This part slides in a valve body and connects P to one work port and the other work port to T. It is symmetrical in its job; distances are from mid-length.

- Bore: 16 mm, honed, ending at shoulders 31 mm out. It opens to P up to 3 mm, to the work ports from 7 to 15 mm, and to T from 18 to 26 mm.
- At centre all ports are shut; leakage from P at most 0.2 L/min at 350 bar in oil of 30 mm²/s.
- Stroke 3.5 mm each way; at least 90 mm² open for 100 L/min.
- Centring washers with a 9.8 mm bore lie on the body's shoulders and must locate the part without play.
- Push pins, 4 mm across flats, touch its ends 39 mm out.
- The magnets pull about 71 N (mean) as the edges open, so flow forces must be kept low.
- 20,000 a year, 6,000 cycles an hour.

Leakage and flow force decide this part. I turn it from 100Cr6, harden it and grind the lands to match each bore, at 15.992 mm: 4 microns of radial clearance.

The metering lands run from 5.5 to 16.5 mm and overlap each work chamber by 1.5 mm. The stroke then opens 2 mm, or 100 mm². The 9 mm neck leaves a ring of 137 mm² for the oil, more than the edge itself.

Six grooves, 0.5 mm wide and 0.3 mm deep, spread the pressure round each land so that it isn't pressed to one side. The outer two leave 1 mm of seal in each overlap.

On the T side the necks form buckets: 2.5 mm radii and a 35° ramp up to the guide land turn the jet and offset its force.

Guide lands end at 31 mm, flush with the body's shoulders, so the washers hold both together. A 0.4 mm fillet there clears the washer's 9.8 mm bore.

The part in CadQuery (millimetres):

```python
"""Spool. Two metering lands, and a guide land at each end."""

from math import radians, tan
import cadquery as cq

BREAK = 0.5
BORE_D = 16
OVERLAP = 1.5
WORK_X = 11
TANK_TO = 26
WORK_W = 8
SEAT_X = 31
SPOOL_D, NECK_D, NECK_R, STEM_R, SPOOL_END = BORE_D - 0.008, 9, 1, 0.4, 39
LAND_FROM, LAND_TO = WORK_X - WORK_W / 2 - OVERLAP, WORK_X + WORK_W / 2 + OVERLAP
BUCKET_R, RAMP_ANGLE = 2.5, 35  # the tank necks turn the return jet, which cancels its flow force
RAMP_FROM = TANK_TO - (SPOOL_D - NECK_D) / 2 / tan(radians(RAMP_ANGLE))
BALANCE_GROOVES, BALANCE_W, BALANCE_D = 6, 0.5, 15.4  # the first and last of a land lie in its overlaps
BALANCE_X = [LAND_FROM + OVERLAP / 2 + k * (WORK_W + OVERLAP) / (BALANCE_GROOVES - 1) for k in range(BALANCE_GROOVES)]


def rims(part, *circles):
    """The round edges of a turned piece at each (diameter, z)."""
    return part.edges("%CIRCLE").filter(
        lambda e: any(abs(2 * e.radius() - d) + abs(e.Center().z - z) < 1e-3 for d, z in circles)
    )


spool = (
    cq.Workplane("XZ")
    .polyline([
        (0, 0),
        (NECK_D / 2, 0),
        (NECK_D / 2, LAND_FROM),
        (SPOOL_D / 2, LAND_FROM),
        (SPOOL_D / 2, LAND_TO),
        (NECK_D / 2, LAND_TO),
        (NECK_D / 2, RAMP_FROM),
        (SPOOL_D / 2, TANK_TO),
        (SPOOL_D / 2, SEAT_X),
        (NECK_D / 2, SEAT_X),
        (NECK_D / 2, SPOOL_END),
        (0, SPOOL_END),
    ])
    .close()
    .revolve(360, (0, 0, 0), (0, 1, 0))
)
grooves = (
    cq.Workplane("XZ")
    .pushPoints([(BORE_D / 2, x) for x in BALANCE_X])
    .rect(BORE_D - BALANCE_D, BALANCE_W)
    .revolve(360, (0, 0, 0), (0, 1, 0))
)
spool = spool.cut(grooves)

for x, radius in ((LAND_FROM, NECK_R), (LAND_TO, BUCKET_R), (RAMP_FROM, BUCKET_R), (SEAT_X, STEM_R)):
    spool = rims(spool, (NECK_D, x)).fillet(radius)
spool = rims(spool, (SPOOL_D, SEAT_X), (NECK_D, SPOOL_END)).chamfer(BREAK)

result = spool.mirror("XY", union=True)
```
